The end of a gantry beam is an open housing with a belt pulley and a winding drum inside. We need a cover that closes this end and comes off when a fitter works on the drives.

Measure heights from the lower end of the housing's upright end face.
- The housing is 280 mm wide over its two side plates.
- The end face is upright up to 535 mm. From there the plates' edges slope back, 80 mm inward over the next 85 mm of height, to the beam's top. The corner where the slope begins is rounded to a radius of 5 mm.
- Three cross bars lie flush behind the end face at 30, 180 and 519 mm. Each has two M6 threads, 90 mm to either side of the middle.
- A slot 62 mm high, with its middle at 355 mm, runs in from the end face through each side plate to the pulley's shaft.

Nothing leans on the cover. It keeps hands and wood dust out of the open end, and one person should be able to hold it while driving the screws. The machine runs inside a fence, which keeps people away from the slots. Sixty are needed each year.

One sheet can follow both faces, so the cover is laser-cut from 2 mm DC01 and bent once, by about 43°, where the slope begins. It is then powder-coated.

It is as wide as the housing, 280 mm, and its edges lie on the side plates. It leaves the slots open at the sides, where a hand can still reach the pulley, so it does not replace the fence. The upright part is 535 mm high and the sloping part about 117 mm long. The weight is 280 × 652 × 2 mm³ of steel, or 2.9 kg, which one hand can hold.

Six 6.6 mm holes match the threads in the cross bars. The top row lies 16 mm below the bend, so the screw heads sit on flat sheet. The sloping part needs no screws of its own: it is short, and the bend and the row just below hold it in place. The inside bend radius is 3 mm.

The model, in FreeCAD:

```python
"""Left cover. x points out from the end face, y up and z across the housing.

y = 0 lies 355 mm above the lower end of the end face.
"""

import FreeCAD as App
import Part
from FreeCAD import Vector

PORTAL_H = 2200
BASE_T = 20
BEAM_W = 280
BEAM_TOP = 2990
BEAM_END = 2330
BEAM_FOOT = PORTAL_H + 2 * BASE_T
NOSE = [(BEAM_END, 2905), (2250, BEAM_TOP)]
LEFT_SLOPE = [(2125, BEAM_FOOT), (2125, 2285), (BEAM_END, 2370)]
COVER_T = 2
COVER_SCREW_Y = 90
COVER_BAR_Z = {-1: (2400, 2550, 2889), 1: (2550, 2889)}
RAIL_Z = 2725
CLEAR = {4: 4.5, 5: 5.5, 6: 6.6, 8: 9, 10: 11, 12: 13.5, 14: 15.5, 16: 17.5}  # ISO 273 medium
BEND = 1.5  # inside radius of every bend, in sheet thicknesses
EX, EZ = Vector(1, 0, 0), Vector(0, 0, 1)
BOTH = (-1, 1)


def bent(points, t):
    """The section of a sheet, folded once to the right, that lies to the left of the line through the three points."""
    start, corner, end = points
    a = EZ.cross(corner - start).normalize()
    b = EZ.cross(end - corner).normalize()
    middle = (a + b).normalize()
    inner = BEND * t
    outer = (BEND + 1) * t
    centre = corner - (a + b) * (inner / (1 + a.dot(b)))
    edges = [
        Part.LineSegment(start, centre + a * inner),
        Part.Arc(centre + a * inner, centre + middle * inner, centre + b * inner),
        Part.LineSegment(centre + b * inner, end),
        Part.LineSegment(end, end + b * t),
        Part.LineSegment(end + b * t, centre + b * outer),
        Part.Arc(centre + b * outer, centre + middle * outer, centre + a * outer),
        Part.LineSegment(centre + a * outer, start + a * t),
        Part.LineSegment(start + a * t, start),
    ]
    return Part.Face(Part.Wire([e.toShape() for e in edges]))


side = -1
low = LEFT_SLOPE[-1]

section = bent([Vector(x - BEAM_END, z - RAIL_Z, -BEAM_W / 2) for x, z in [*NOSE[::-1], low]], COVER_T)
cover = section.extrude(EZ * BEAM_W)
for z in COVER_BAR_Z[side]:
    for s in BOTH:
        cover = cover.cut(Part.makeCylinder(CLEAR[6] / 2, COVER_T, Vector(0, z - RAIL_Z, s * COVER_SCREW_Y), EX))

result = cover
Part.show(result)
```
